Our universal joints have a solid block, 15.8 mm wide, between two forks. This pin runs right through the block, and one fork swings on its ends.

From the block's centre: the block's bore is 7.98 mm. The fork's ears reach from 9 to 15 mm on each side and hold plain bushes with a bore of 8.04 mm, which bear from 8 to 13.5 mm. The other fork has a 5 mm pin that crosses yours at right angles, exactly in the middle, and is pressed into the block after it. The holes must line up once your pin is in, though nobody can see inside.

At worst the joint passes 31 N m, with the fork swinging up to 45° each way at 600 rpm. It runs dry and is washed daily. 300 a year.

The crossing pin shapes this one. A 5.2 mm hole goes through the middle, and 8 mm of diameter leaves 1.4 mm on each side of it. The 0.2 mm of play means the crossing pin presses only into the block, yet still locks this pin in place.

The bushes' forces are 31 N m / 21.5 mm = 1440 N. They act 2.85 mm outside the block, which bends the pin to about 82 MPa. Strength is easy; wear is not, as the fork swings on it ten times a second without oil. So it is stainless 420, turned and drilled soft, hardened to 50 HRC and ground to h6.

It is 30 mm long, flush with the fork's outer faces. One end has a flat 1.2 mm deep. The pressing punch holds the pin by it, and that turns the hidden hole into line with the block's. The ends have 0.5 mm chamfers to start the press fit.

CAD program (CadQuery, mm):

```python
"""Block pin. The punch that presses it in holds it by the flat, and so lines its hole up with the block's."""

import cadquery as cq

CHAMFER = 0.5
PIN_D = 8
PIN_LENGTH = 30
CROSS_HOLE = 5.2
PUNCH_FLAT = 1.2

pin = (
    cq.Workplane("XY")
    .circle(PIN_D / 2)
    .extrude(PIN_LENGTH / 2, both=True)
    .faces("<Z or >Z")
    .edges()
    .chamfer(CHAMFER)
)
cross_hole = cq.Workplane("XZ").circle(CROSS_HOLE / 2).extrude(PIN_D, both=True)
flat = cq.Workplane("XY").box(PIN_D, 2 * PUNCH_FLAT, PUNCH_FLAT, centered=(True, True, False)).translate(
    (0, PIN_D / 2, PIN_LENGTH / 2 - PUNCH_FLAT)
)

result = pin.cut(cross_hole).cut(flat)
```
